Each chiller needs two of these, so 800 a year.

- Holds a swivelling hose spout down in its port, yet lets it turn freely. Fitted and removed by hand.
- Datum: upper face of the port's flange, 24 mm in diameter. From it rises a nose, 10 mm high, threaded M18 × 1 down to the flange with a run-out at the root.
- The spout has a ring of 16.4 mm diameter and 3 mm thickness that rests on the nose.
- Above the ring the spout is a 10 mm tube, bent 45° at 8 mm radius, with 10.5 mm barbs at its end. The collar must pass over all this.
- Load: 0.27 bar under a 13.2 mm seal lifts the spout with about 4 N, besides pulls on the hose.
- Splashes of water and glycol; cold down to -15 °C.

The collar must trap the ring without clamping it, so its height has to be set by a firm stop and not by the user's hand. Its mouth seats on the flange. A relief there, 18.4 mm wide and 2.5 mm deep, passes over the thread's run-out, which would otherwise stop it early.

Inside, a ledge lies 13.3 mm above the flange. Nose and ring take 13 mm, which leaves 0.3 mm of play. The space round the ring is 17 mm wide, and the ledge overlaps the ring by 2.2 mm all round.

The top hole is 12 mm and clears the barbs. A dish 2 mm deep shortens this hole to 2.7 mm, so the collar can tilt more at the spout's bend. Its mouth, 13.3 mm ahead of the hole, strikes the stem unless it tilts by about 18° before the hole reaches the bend. A hole of 10.8 mm would also clear the barbs, but it would let the collar tilt by only 12° on the 10 mm tube; 12 mm allows 23°, so the collar passes.

I turn the part from acetal bar: it resists glycol, and the ring slides easily against it. Outside it tapers from 23 to 21 mm over 18 mm, within the flange. The thinnest wall, at the top of the thread, is about 1.9 mm.

CAD program (CadQuery, mm):

```python
"""Port collar."""

import cadquery as cq

NOSE_D = 18
NOSE_L = 10
FINE = 1
STEM_PLAY = 0.3
COLLAR_D, COLLAR_TOP_D, COLLAR_H, COLLAR_DISH = 23, 21, 18, (16, 2)
COLLAR_RELIEF = (NOSE_D + 0.4, 2.5 * FINE)  # passes over the run-out of the nose's thread
COLLAR_HOLE = 12  # lets the collar tilt far enough to pass the spout's bend
SPOUT_RING_T = 3

collar = (
    cq.Workplane("XZ")
    .polyline([(0, 0), (COLLAR_D / 2, 0), (COLLAR_TOP_D / 2, COLLAR_H), (0, COLLAR_H)])
    .close()
    .revolve(360, (0, 0, 0), (0, 1, 0))
    .cut(cq.Workplane("XY").circle(NOSE_D / 2).extrude(NOSE_L + 1.5 * FINE))
    .cut(cq.Workplane("XY").circle((NOSE_D - FINE) / 2).extrude(NOSE_L + SPOUT_RING_T + STEM_PLAY))
    .cut(cq.Workplane("XY").circle(COLLAR_RELIEF[0] / 2).extrude(COLLAR_RELIEF[1]))
    .faces(">Z")
    .workplane(origin=(0, 0, COLLAR_H))
    .cboreHole(COLLAR_HOLE, COLLAR_DISH[0], COLLAR_DISH[1])
)

result = collar
```
